- Holds an emergency stop button, sunk in a well, behind the side of a robot's hood.
- Datum: the outer face of the hood's skin, which is 2 mm steel with a 61 hole.
- A plastic cup 60 across lines the well. It goes in from outside, and its underside must rest 26 behind the datum.
- The button's 22 barrel passes through the cup's floor, and is clamped from behind by a ring nut 30 across.
- Pressing load: 100 N on the button.
- It joins the hood before painting, and nothing may show outside.
- 800 a year.

The button needs a firm seat 26 behind the face, and the cup needs free room in front of it. A U-shaped strap does both. It is 2 mm DC01, laser-cut and folded twice, with its two feet welded to the inside of the skin where no weld shows.

Inside, the strap is 68 wide, so the 60 cup has 4 on each side and the feet stand 3.5 outside the edge of the 61 hole. It is 44 high and open above and below; the cup is taller than the strap and simply reaches past it. A closed box would need more bends and add nothing.

The base has a 22.3 hole for the barrel. Beside it 21.7 of width remain, and 100 N over a span of 70 gives 1.75 N m and about 120 MPa, even with the corners taken as hinges. That is below the yield of this steel.

The model, in FreeCAD:

```python
"""Stop bracket. z = 0 is the outer face of the hood's skin, and z points out."""

import FreeCAD as App
import Part
from FreeCAD import Vector

SKIN_T = 2
SKIN_BEND_R = 2
CUP_DEPTH = 26
STOP_BRACKET_W, STOP_BRACKET_H, STOP_HOLE_D = 68, 44, 22.3


def block(w, bottom, r):
    """A block from height bottom up to the skin's inner face, with its two lower long edges rounded."""
    box = Part.makeBox(w, STOP_BRACKET_H, -SKIN_T - bottom, Vector(-w / 2, -STOP_BRACKET_H / 2, bottom))
    edges = [
        e for e in box.Edges
        if abs(e.CenterOfMass.z - bottom) < 0.01 and abs(e.CenterOfMass.x) > w / 2 - 0.01
    ]
    return box.makeFillet(r, edges)


outer = block(STOP_BRACKET_W + 2 * SKIN_T, -CUP_DEPTH - SKIN_T, SKIN_BEND_R + SKIN_T)
inner = block(STOP_BRACKET_W, -CUP_DEPTH, SKIN_BEND_R)
hole = Part.makeCylinder(STOP_HOLE_D / 2, SKIN_T + 2, Vector(0, 0, -CUP_DEPTH - SKIN_T - 1))
bracket = outer.cut(inner).cut(hole)

result = bracket
Part.show(result)
```
